The electronics box on a lift carriage is open at the rear and needs a removable closure, since the battery comes out that way. Work from the middle of the opening, seen from the front.

A folded cover frames it: 672 mm between the ends, with the underside of its top at +60 mm. The floor's rear edge runs from −60 to −70 mm. M4 threads wait at x ±272, at +48 mm and in the floor's edge at −65 mm.

The closure carries a 60 mm fan with screws on a 50 mm square, centred at x −170, z 0, and a snap-in rocker switch with a 19 × 12.7 mm body at x 232, z 28. A therapist walks right behind, and children's fingers will find the fan. It gets wiped daily. One per machine, 120 a year.

Nothing here bears more than a small fan and a thumb on a switch, so a flat sheet is enough. I use 5052-H32, 1.5 mm thick, laser-cut without a bend and powder-coated.

At 668 × 129.5 mm it sits inside the cover's mouth with 2 mm at each end and 0.5 mm under the top, and it reaches down to the floor's underside. Four M4 screws near the ends hold it, so the whole opening is free once they are out.

The fan's grille is cut straight into the sheet: seven slots within a 56 mm circle. They are 4 mm wide, which keeps a finger away from the blades, and 3 mm bars stand between them. About 1,250 mm² stays open for air. The switch snaps into a cut-out of 19.2 × 12.9 mm.

CAD program (build123d, mm):

```python
"""Rear panel."""

import math
from functools import cache
from build123d import *

SIDES = {1: "left", -1: "right"}
CLEAR = {3: 3.4, 4: 4.5, 5: 5.5, 6: 6.6, 8: 9}
FLOOR_T = 10
BOX_HALF = 334
BOX_H = 120
DOOR_SCREWS = (-272, 272)
PILLAR = (272, 108)
HOOD_T = 1.5
FAN_X = -170
FAN_SCREWS = 50
SWITCH_AT = (232, 28)


def grid(size, x=0, y=0):
    """The four corners of a rectangular hole pattern."""
    return [(x + i * size[0] / 2, y + j * size[1] / 2) for i in (-1, 1) for j in (-1, 1)]


DOOR_HOLES = [(s * PILLAR[0], PILLAR[1] - BOX_H / 2) for s in SIDES] + [(x, -(BOX_H + FLOOR_T) / 2) for x in DOOR_SCREWS]


@cache
def make_rear_panel():
    """Drawn as seen from the front, about the middle of the box."""
    with BuildPart() as door:
        with BuildSketch():
            with Locations((0, -(FLOOR_T + 0.5) / 2)):
                RectangleRounded(2 * BOX_HALF, BOX_H + FLOOR_T - 0.5, 2)
            with Locations(*DOOR_HOLES, *grid((FAN_SCREWS, FAN_SCREWS), FAN_X)):
                Circle(CLEAR[4] / 2, mode=Mode.SUBTRACT)
            for k in range(-3, 4):
                with Locations((FAN_X, 7 * k)):
                    SlotOverall(2 * round(math.sqrt(27 ** 2 - (7 * k) ** 2)), 4, mode=Mode.SUBTRACT)
            with Locations(SWITCH_AT):
                Rectangle(19.2, 12.9, mode=Mode.SUBTRACT)
        extrude(amount=-HOOD_T)
    return door.part


result = make_rear_panel()
```
